- Holds a servo crosswise on the part below it, in two joints of a robot arm. 20 a year.
- Datum: centre of the mounting face below; x along the servo, z up.
- Below: eight M3 threads on a 36 mm circle, the first on the x axis, and in one joint a 25 mm pilot 1.5 mm high. Dowels of 2 mm stand 2.5 mm proud at (−18.9, −7.8), in the other joint also at (18.9, 7.8).
- Servo: 54 mm square, its underside at most 10 mm above the datum. Each flank has M3 threads 9 mm above the underside, every 12 mm from x = −24.5 to 23.5.
- The cradle is screwed down before the servo is lowered in.
- Peak torque: 35 N m, about x or about z.
- Fork cheeks stand at x = ±58.5.

The lower screws end up under the servo, so their heads must sink into the floor. The floor is 7 mm thick, with a 44 mm pocket 4 mm deep. The 3 mm left under the heads is still more than the dowels' 2.5 mm.

A U milled from 6061 wraps the servo. Its walls are about 2.9 mm thick and end at z = 19.5 mm, just past the row of threads at 16 mm. At 35 N m about x the walls carry 35 / 0.054 = 650 N, or 130 N for each of five screws.

The inside is 54.15 mm wide with a lead-in, so the servo drops in and the screws draw the walls against it.

Both dowel holes are made in every piece, so one part serves both joints. A slot 24 mm wide and 3 mm deep runs along the floor.

CAD program (build123d, mm):

```python
"""Large cradle."""

from math import cos, radians, sin
from types import SimpleNamespace as Sizes
from build123d import *

BOTH = (-1, 1)
ON = (Align.CENTER, Align.CENTER, Align.MIN)
UNDER = (Align.CENTER, Align.CENTER, Align.MAX)


def polar(r, angle):
    return r * cos(radians(angle)), r * sin(radians(angle))


def bolt_circle(d):
    return [polar(d / 2, 45 * k) for k in range(8)]


def corners(x, y):
    return [(i * x, j * y) for i in BOTH for j in BOTH]


M3 = Sizes(d=3, pitch=0.5, core=2.5, clear=3.4, thread=6.5, drill=8)
LEAD_IN = 0.5
DOWEL_ANGLE = 202.5
DOWEL_HOLE = 2.03
SERVO_100 = 108
IDLER_PLATE = 5
IDLER_GAP = 0.5
IDLER_FLANGE = 3.5
IDLER = IDLER_PLATE + IDLER_GAP + IDLER_FLANGE
SPAN = SERVO_100 + IDLER
LARGE = Sizes(side=54, edge=1.5, horn=48, circle=36, pilot=25, dowel=20.5, row=18, waist=52, flange=31, first=10, cover=5, span=SPAN,
              idler_screws=corners(23, 15), bearing=(25, 32), recess=30, bore=21, way=21, cradle=(-28, 29), cradle_holes=(34, 46, 58, 70, 82), pocket=44)
CRADLE_FLOOR, CRADLE_WALL, CRADLE_EDGE, CRADLE_POCKET, CRADLE_SLOT, CRADLE_PLAY = 7, 3, 3.5, 4, (24, 3), 0.15


def dowels(size):
    return [polar(size.dowel, DOWEL_ANGLE), polar(size.dowel, DOWEL_ANGLE - 180)]


FACING = Rot(90, 0, 0)  # a plate that faces -y
OVER = Rot(180, 0, 0)


def placed(frame, spots):
    """Holes down into the xy plane of a frame."""
    plane = Plane(frame)
    return [(tuple(plane.from_local_coords((x, y, 0))), tuple(-plane.z_dir)) for x, y in spots]


def cradle_spots(size):
    return [(depth - size.span / 2, CRADLE_FLOOR + size.side / 2 - size.row) for depth in size.cradle_holes]


def bores(holes, d, deep):
    with Locations(*[Plane(mouth, z_dir=way) for mouth, way in holes]):
        Cylinder(d / 2, deep, align=ON, mode=Mode.SUBTRACT)


def through(spots, d):
    with Locations(*spots):
        Hole(d / 2)


def pilot_bore(d, mouth):
    """A locating bore on the z axis, with its lead-in at the mouth."""
    Hole(d / 2)
    with Locations(mouth):
        Cone(d / 2, d / 2 + LEAD_IN, LEAD_IN, align=UNDER, mode=Mode.SUBTRACT)


size = LARGE

(start, end), inside = size.cradle, size.side + CRADLE_PLAY
with BuildPart() as part:
    with Locations(((start + end) / 2, 0)):
        Box(end - start, size.side + 2 * CRADLE_WALL, cradle_spots(size)[0][1] + CRADLE_EDGE, align=ON)
    with Locations((0, 0, CRADLE_FLOOR)):
        Box(2 * size.side, inside, size.side, align=ON, mode=Mode.SUBTRACT)
        chamfer(part.edges().filter_by(Axis.X).group_by(Axis.Z)[-1].sort_by(Axis.Y)[1:3], LEAD_IN)
        Cylinder(size.pocket / 2, CRADLE_POCKET, align=UNDER, mode=Mode.SUBTRACT)
        if size is LARGE:
            Box(2 * size.side, *CRADLE_SLOT, align=UNDER, mode=Mode.SUBTRACT)
    pilot_bore(size.pilot, OVER)
    through(bolt_circle(size.circle), M3.clear)
    through(dowels(size), DOWEL_HOLE)
    bores(placed(FACING * Pos(0, 0, size.side), cradle_spots(size)), M3.clear, 2 * size.side)

result = part.part
```
